The front pair of legs of a folding garden armchair stands 270 mm either side of the middle, leans 25.5° and ends level 12 mm above a floor that lies 577 mm below the leg pivot. At that pivot each head turns on a 14 mm pin, whose 6.5 mm wide barb stands 1.4 mm proud and points straight down, between two rear-leg ears, 37 mm apart and of 22 mm radius; 191 mm down the leg and 24 mm forward of that pivot's axis, square to the leg, a 16 mm seat pin reaches from 231.5 to 243.6 mm from the middle, beside a 6 mm slot of 20.8 mm radius in the seat that can hold the legs against spreading sideways, and a cap with an 8 mm barb plugs each leg end. With 1100 N on the seat, 40 mm behind its front edge, each seat pin brings up to 980 N down and 320 N rearward and each foot 510 N up, outdoors; we need 100,000 a year, from moulds whose slides can't work inwards between the legs.

The foot force bends the leg at the seat pin: 510 N × 198 mm = 101 N·m. That calls for a closed section, in UV-stabilised PP for weather and cost; plain PP turns brittle in the sun. The legs are hollow boxes, about 48 × 41 mm there with 3.9 mm walls, which gives about 14 MPa. They grow towards the foot, so one long core pulls out downwards. A window near the end takes the cap's barb.

The crossbar is a channel open to the rear, formed by the mould half.

A seat bore facing inwards would need an inward slide. I split it instead: the outer boss is open to the front and the 4.4 mm flange to the rear, so the two halves form it. The boss is closed on the side that the seat pulls against. The 39 mm flange fits the seat's slot and stops the legs spreading.

Each head has two 4.4 mm knuckles on the pivot pin, and spacer ribs 36.8 mm wide that centre it between the ears.

The model, in FreeCAD:

```python
"""Front frame. Each head has two knuckles for the leg pivot, and two spacer ribs that fit between the ears of the rear leg.

The origin lies on the axis of the leg pivots, midway between the legs; z runs up the legs and y forward, square to them, so the frame is drawn without its lean.
"""

import math

import FreeCAD as App
import Part
from FreeCAD import Vector

WALL = 3.5
DRAFT, RIB_DRAFT = 1, 0.6
FAR = 800  # reaches past any piece
PIN_D, PIN_PLAY = 14, 0.3
SEAT_PIN_D = 16
BARB = 1.4
BARB_W = 6.5
BORE, SEAT_BORE = PIN_D + PIN_PLAY, SEAT_PIN_D + PIN_PLAY
APEX, SPLAY, LEG_X = 577, 25.5, 270
LEG_FOOT = (-660, 52, 0.5, 47.5, 3.5)  # z, width, inner face, outer face, wall; the taper frees the long core
LEG_HEAD = (0, 46, 3, 41.5, 4)
LEG_R, LEG_INNER_R, CORE_R = 6, 2.5, 2
BAR_Z, BAR_H, BAR_R, BAR_FLANGE = -561, 52, 17, 4.2
NECK, CHEEK, EAR_R = -30, 4.4, 22
KNUCKLE_R, KNUCKLE_PITCH, SPACER, SPACER_HALF = 14, 20, 3, 18.4
TIE_PITCH, TIE_T = 27.4, 2.6  # two ribs, staggered from the knuckles, tie the lower spacer to the neck
PARTING = 24
PILOT_D, PILOT_END = 18, -17  # the long core passes through the neck and locks in the mould
SOCKET_Z, SOCKET_R, BRACKET_Z = -191, 12, (-225, -245)  # the seat's pivot and its ribbed bracket
FLANGE_R, FLANGE_T = 19.5, 4.4  # the seat hooks over this flange, so that the legs can't spread off its pins
SEAT_GAP = 1
FOOT_H = 12
SPIGOT_TOP = -602
MOUTH_FLARE = 0.35
CATCH_Z = -617
CATCH_W = 8
SEAT_HALF = 231.5
TRACK_RIM = SEAT_HALF + SEAT_GAP
SIDES = (-1, 1)
X_AXIS = Vector(1, 0, 0)


def polygon(points):
    """A closed wire in the XY plane."""
    points = [Vector(x, y, 0) for x, y in points]
    return Part.makePolygon(points + points[:1])


def rect(x, y, width, height, centered=(True, True)):
    """A rectangle in the XY plane, centred on x and y or starting there."""
    x -= width / 2 if centered[0] else 0
    y -= height / 2 if centered[1] else 0
    return polygon([(x, y), (x + width, y), (x + width, y + height), (x, y + height)])


def rounded(corners):
    """A closed wire in the XY plane through corners of x, y and radius."""
    points = [Vector(x, y, 0) for x, y, _ in corners]
    ends, arcs = [], []
    for i, (_, _, radius) in enumerate(corners):
        point = points[i]
        back = (points[i - 1] - point).normalize()
        ahead = (points[(i + 1) % len(points)] - point).normalize()
        half = back.getAngle(ahead) / 2
        reach = radius / math.tan(half)
        start, end = point + back * reach, point + ahead * reach
        ends.append((start, end))
        if radius:
            middle = point + (back + ahead).normalize() * (radius / math.sin(half) - radius)
            arcs.append([Part.Arc(start, middle, end).toShape()])
        else:
            arcs.append([])
    edges = []
    for i, arc in enumerate(arcs):
        edges.append(Part.LineSegment(ends[i - 1][1], ends[i][0]).toShape())
        edges += arc
    return Part.Wire(edges)


def drafted(wires, y, depth, taper, both=False):
    """Wires drawn with x and z as their axes, extruded from y along -y with a draft that keeps the corners sharp."""
    solids = []
    for wire in wires:
        end = wire.makeOffset2D(-abs(depth) * math.tan(math.radians(taper)), 2).Wires[0]
        for way in (1, -1) if both else (1,):
            solid = Part.makeLoft([wire, end.translated(Vector(0, 0, way * depth))], True)
            solids.append(solid.rotated(Vector(0, 0, 0), X_AXIS, 90).translated(Vector(0, y, 0)))
    return solids[0].multiFuse(solids[1:]) if len(solids) > 1 else solids[0]


def cross_pin(d, y, z, x0=-FAR, x1=FAR, grooves=None):
    """A round bar along x; grooves is the angle of two ridges, which leave a way for a pin's barb."""
    length, start = abs(x1 - x0), min(x0, x1)
    pin = Part.makeCylinder(d / 2, length, Vector(start, y, z), X_AXIS)
    if grooves is not None:
        width, height = BARB_W + 1, d + 2 * BARB
        ridges = Part.makeBox(length, width, height, Vector(start, -width / 2, -height / 2))
        ridges = ridges.makeFillet(0.5, [e for e in ridges.Edges if e.BoundBox.XLength > 1])
        pin = pin.fuse(ridges.rotated(Vector(0, 0, 0), X_AXIS, grooves).translated(Vector(0, y, z)))
    return pin


def both_sides(part):
    return part.fuse(part.mirror(Vector(0, 0, 0), X_AXIS))


def leg_at(z):
    """Width, inner face, outer face and wall of a leg at z."""
    t = (z - LEG_HEAD[0]) / (LEG_FOOT[0] - LEG_HEAD[0])
    return [head + t * (foot - head) for head, foot in zip(LEG_HEAD[1:], LEG_FOOT[1:])]


def level(height):
    """The level plane at that height over the floor, as a leg frame sees it; its origin is in the middle of the leg."""
    y, splay = (LEG_FOOT[2] + LEG_FOOT[3]) / 2, math.radians(SPLAY)
    z = (height - APEX - y * math.sin(splay)) / math.cos(splay)
    return App.Placement(Vector(0, y, z), App.Rotation(X_AXIS, -SPLAY))


def leg_core(*stations):
    """The hollow of a leg, from the foot up through the stations; its mouth has more taper, for the foot's spigot."""
    sections = []
    for z in (LEG_FOOT[0], *stations):
        width, y0, y1, wall = leg_at(z)
        wall -= MOUTH_FLARE if z < SPIGOT_TOP - 10 else 0
        x, y = width / 2 - wall, (y1 - y0) / 2 - wall
        section = rounded([(-x, -y, CORE_R), (x, -y, CORE_R), (x, y, CORE_R), (-x, y, CORE_R)])
        sections.append(section.translated(Vector(0, (y0 + y1) / 2, z)))
    return Part.makeLoft(sections, True, True)


def long_core():
    """The steel in a leg, with the pilot at its tip."""
    height = PILOT_END - NECK + 2 * WALL
    pilot = Part.makeCone(
        PILOT_D / 2,
        PILOT_D / 2 - height * math.tan(math.radians(3)),
        height,
        Vector(0, sum(leg_at(NECK)[1:3]) / 2, NECK - 2 * WALL),
    )
    return leg_core(SPIGOT_TOP, NECK - WALL).fuse(pilot)


def frame_outline(top):
    """The wire around two legs and the crossbar, with x and z as its axes."""
    low, bar_low, bar_top = LEG_FOOT[0], BAR_Z - BAR_H / 2, BAR_Z + BAR_H / 2
    foot, head = leg_at(low)[0], leg_at(top)[0]
    right = [
        (LEG_X - leg_at(bar_low)[0] / 2, bar_low, BAR_R),
        (LEG_X - foot / 2, low, 0),
        (LEG_X + foot / 2, low, 0),
        (LEG_X + head / 2, top, 0),
        (LEG_X - head / 2, top, 0),
        (LEG_X - leg_at(bar_top)[0] / 2, bar_top, BAR_R),
    ]
    return rounded(right + [(-x, z, radius) for x, z, radius in reversed(right)])


def frame_blank(top):
    """Two legs and the crossbar, drafted both ways from the parting."""
    return drafted([frame_outline(top)], PARTING, 55, DRAFT, both=True)


def frame_rooms():
    """The channel of the crossbar and the forks of the two heads."""
    width, _, y1, _ = leg_at(BAR_Z)
    channel = frame_outline(0).makeOffset2D(-BAR_FLANGE).Wires[0]
    span = rect(0, BAR_Z, 2 * LEG_X - width + 0.4, BAR_H + 4)
    rooms = drafted([channel], y1 - WALL, y1, -RIB_DRAFT).common(drafted([span], y1, y1 + 5, -RIB_DRAFT))
    width, _, y1, _ = leg_at(0)
    forks = [rect(side * LEG_X, NECK, width - 2 * CHEEK, 100, centered=(True, False)) for side in SIDES]
    return rooms.fuse(drafted(forks, y1 - CHEEK, 70, -RIB_DRAFT))


def frame_body(top):
    """The frame before its channel, heads and seat sockets are shaped: rounded hollow legs, cut level at the foot, and the crossbar."""
    low, (_, a0, a1, _), (_, b0, b1, _) = -FAR, leg_at(-FAR), leg_at(2 * top)
    corners = [(a0, low), (a1, low), (b1, 2 * top), (b0, 2 * top), (a0, low)]
    side_view = Part.Face(Part.makePolygon([Vector(-FAR, y, z) for y, z in corners]))
    body = frame_blank(top).common(side_view.extrude(Vector(2 * FAR, 0, 0)))
    for end, radius in ((max, LEG_R), (min, LEG_INNER_R)):
        face = end(body.Faces, key=lambda f: f.CenterOfMass.y)
        edges = [e for e in face.Edges if LEG_FOOT[0] + 5 < e.CenterOfMass.z < top - 5]
        body = body.makeFillet(radius, edges)
    body = body.common(Part.makeBox(2 * FAR, FAR, 2 * FAR, Vector(-FAR, leg_at(BAR_Z)[2] - FAR, -FAR)))
    above_floor = Part.makeBox(2 * FAR, 2 * FAR, FAR, Vector(-FAR, -FAR, 0))
    above_floor.Placement = level(FOOT_H)
    body = body.common(above_floor)
    core = long_core()
    for side in SIDES:
        body = body.cut(core.translated(Vector(side * LEG_X, 0, 0)))
    catches = [rect(side * LEG_X, CATCH_Z, CATCH_W + 2, 6.5, centered=(True, False)) for side in SIDES]
    return body.cut(drafted(catches, 0, -6, DRAFT))


def socket_halves():
    """The steel in the right seat socket: its bore is open to the rear in the flange, and to the front in the boss, which takes the seat's pull."""
    x1, x2, halves = TRACK_RIM + FLANGE_T, LEG_X - leg_at(SOCKET_Z)[0] / 2 - 0.3, []
    radius = SEAT_BORE / 2
    for way, start, end in ((-1, TRACK_RIM - 1, x1), (1, x1, x2)):
        opening = rect((start + end) / 2, SOCKET_Z, end - start, SEAT_BORE)
        half = drafted([opening], PARTING, -way * (FLANGE_R + 1), -DRAFT)
        bottom = Vector(start, PARTING, SOCKET_Z - radius)
        top = Vector(start, PARTING, SOCKET_Z + radius)
        arc = Part.Arc(bottom, Vector(start, PARTING - way * radius, SOCKET_Z), top)
        half_round = Part.Face(Part.Wire([arc.toShape(), Part.LineSegment(top, bottom).toShape()]))
        halves.append(half.fuse(half_round.extrude(Vector(end - start, 0, 0))))
    return halves


x0, x1 = TRACK_RIM, LEG_X - leg_at(SOCKET_Z)[0] / 2
socket_centre = Vector(0, PARTING, SOCKET_Z)

# a flange on a boss that is filleted into the leg
flange = rect(x0, SOCKET_Z, FLANGE_T, 3 * FLANGE_R, centered=(False, True))
# the seam of the rim falls in the opening
rim = cross_pin(2 * FLANGE_R, PARTING, SOCKET_Z).rotated(socket_centre, X_AXIS, 90)
socket = drafted([flange], PARTING, FLANGE_R + 1, DRAFT, both=True).common(rim)
boss = rounded(
    [
        (x0 + 2, 0, 0),
        (x1 + 2, 0, 0),
        (x1 + 2, SOCKET_R + 2.5, 0),
        (x1, SOCKET_R + 2.5, 0),
        (x1 - 0.1, SOCKET_R, 1.5),
        (x0 + 2, SOCKET_R, 0),
    ]
)
boss = Part.Face(boss).revolve(Vector(0, 0, 0), X_AXIS, 360)
# the seam of the boss runs inside the rib below it
socket = socket.fuse(boss.rotated(Vector(0, 0, 0), X_AXIS, -95).translated(socket_centre))
# a shelf under its open side
shelf = rect(x0 + 2, SOCKET_Z - SOCKET_R - 0.2, x1 - x0, SOCKET_R / 2, centered=(False, False))
socket = socket.fuse(drafted([shelf], PARTING, -SOCKET_R - 2, DRAFT))
bracket = [rect(x0 + 4, z, 11, 3, centered=(False, True)) for z in BRACKET_Z]
socket = socket.fuse(drafted(bracket, PARTING, SOCKET_R - 1, DRAFT, both=True))
rib = rect(x0 + 4, BRACKET_Z[-1], 11, SOCKET_Z - BRACKET_Z[-1] - SOCKET_R + 1, centered=(False, False))
socket = socket.fuse(drafted([rib], PARTING, 1.5, DRAFT, both=True))
for half in socket_halves():
    socket = socket.cut(half)

web = leg_at(0)[2] - CHEEK + 1
spacer_x, knuckle_x, spacer_z = SPACER_HALF + 1.5, (KNUCKLE_PITCH + CHEEK) / 2, KNUCKLE_R - SPACER
corners = [
    (spacer_x, -KNUCKLE_R),
    (spacer_x, -spacer_z),
    (knuckle_x, -spacer_z),
    (knuckle_x, spacer_z),
    (spacer_x, spacer_z),
    (spacer_x, KNUCKLE_R),
]
ribs = polygon([(LEG_X + x, z) for x, z in corners] + [(LEG_X - x, z) for x, z in reversed(corners)])
gap = rect(LEG_X, 0, KNUCKLE_PITCH - CHEEK, 2 * spacer_z)
knuckles = drafted([ribs], web, web + KNUCKLE_R, RIB_DRAFT).cut(
    drafted([gap], web, web + KNUCKLE_R, -RIB_DRAFT)
)
# the knuckles are round behind the pivot
nose_r = KNUCKLE_R - 0.5
nose = Part.Arc(Vector(0, 0, -nose_r), Vector(0, -nose_r, 0), Vector(0, 0, nose_r)).toShape()
rest = Part.makePolygon(
    [
        Vector(0, 0, nose_r),
        Vector(0, 0, EAR_R),
        Vector(0, 2 * web, EAR_R),
        Vector(0, 2 * web, -EAR_R),
        Vector(0, 0, -EAR_R),
        Vector(0, 0, -nose_r),
    ]
)
knuckles = knuckles.common(Part.Face(Part.Wire([nose] + rest.Edges)).extrude(Vector(FAR, 0, 0)))
ties = [
    rect(LEG_X + side * TIE_PITCH / 2, NECK - 1, TIE_T, 2.5 - NECK - KNUCKLE_R, centered=(True, False))
    for side in SIDES
]
knuckles = knuckles.fuse(drafted(ties, web, web - LEG_HEAD[2], RIB_DRAFT))
for side in SIDES:
    knuckles = knuckles.cut(cross_pin(2 * EAR_R + 2, 0, 0, LEG_X + side * SPACER_HALF, side * FAR))
knuckles = knuckles.cut(cross_pin(BORE, 0, 0, grooves=-SPLAY))

frame = (
    frame_body(KNUCKLE_R + 1)
    .cut(frame_rooms())
    .cut(cross_pin(2 * EAR_R + 2, 0, 0))
    .fuse(both_sides(knuckles))
    .fuse(both_sides(socket))
    .removeSplitter()
)

result = frame
Part.show(result)
```
